Three planet pins, 6 mm thick and 13.5 from the axis, are held at one end by a carrier. This part supports their free ends so that they do not work as cantilevers. Each pin carries up to 157 N, in either direction, in grease at 600 rpm. It seats on three carrier posts, which have M3 threads at radius 15.5, midway between the pins; the pins stand 3 beyond the seat. A rotating hub nose 13 across passes through the middle. Round it the fixed ring's teeth leave 42, and a fixed face lies 4 from the seat. Thrust washers of 12 outside run against it. Yearly need: 400.

With a fixed face 4 away, nothing may stand proud. A plain disc 3 thick leaves 1 of air and covers the full length of pin that stands out. It is 40 across, 1 clear of the ring's teeth all round, with a 14 hole for the 13 nose.

C45 turned and parted from bar is enough: half a pin's load on a 6 by 3 bearing area is 78 / 18, about 4 MPa. The washers, not the planets, rub on its face.

What matters is that the holes agree with the carrier's. They are reamed to 6.02, a close slip fit, so the cover goes over three pressed pins by hand. That fit alone would not support them: 157 N, midway along the 11.2 between the carrier's plate and the cover, bends a pin only about 0.002 at the cover, and the play is 0.01 a side, so the pin would still work as a cantilever. Retaining compound therefore fills that play. It goes into the cover's clean holes just before the cover is put on over degreased pin ends, is kept off the washers, and cures before the drive runs. The screws are tightened before it sets, and what the pins push out is wiped off. After that the cover comes off only with heat. Three M3 screws are countersunk flush. The countersinks take 1.7 of the thickness, which leaves about 1.3 under them. Edges are broken 0.3.

The part in CadQuery (millimetres):

```python
"""Carrier cover."""

import cadquery as cq
from math import cos, radians, sin

EDGE = 0.3
CLOSE = 0.02
CLEAR = {3: 3.4, 4: 4.5, 5: 5.5}  # ISO 273 medium
SINK_D = 6.72  # ISO 10642 M3 head
PLANET_PIN = (6, 20)
STAGE_M = 0.6
SUN_Z = 18
PLANET_Z = 27
PLANETS = 3
ORBIT_R = STAGE_M * (SUN_Z + PLANET_Z) / 2
CARRIER_D = 40
SUN_ROOM_D = 14
COVER_T = 3
COVER_PIN_D = PLANET_PIN[0] + CLOSE  # retaining compound fills the play, which a loaded pin would not cross
POST_PCD = 31


def polar(r, angle):
    return r * cos(radians(angle)), r * sin(radians(angle))


def ring_of(pcd, count, first=0):
    return [polar(pcd / 2, first + 360 * k / count) for k in range(count)]


PIN_HOLES = ring_of(2 * ORBIT_R, PLANETS)
POST_HOLES = ring_of(POST_PCD, PLANETS, 180 / PLANETS)

cover = (
    cq.Workplane("XY")
    .circle(CARRIER_D / 2)
    .circle(SUN_ROOM_D / 2)
    .extrude(-COVER_T)
    .edges("%CIRCLE")
    .chamfer(EDGE)
    .faces(">Z")
    .workplane(origin=(0, 0, 0))
    .pushPoints(PIN_HOLES)
    .hole(COVER_PIN_D)
    .faces("<Z")
    .workplane(origin=(0, 0, -COVER_T))
    .pushPoints(POST_HOLES)
    .cskHole(CLEAR[3], SINK_D, 90)
)

result = cover
```
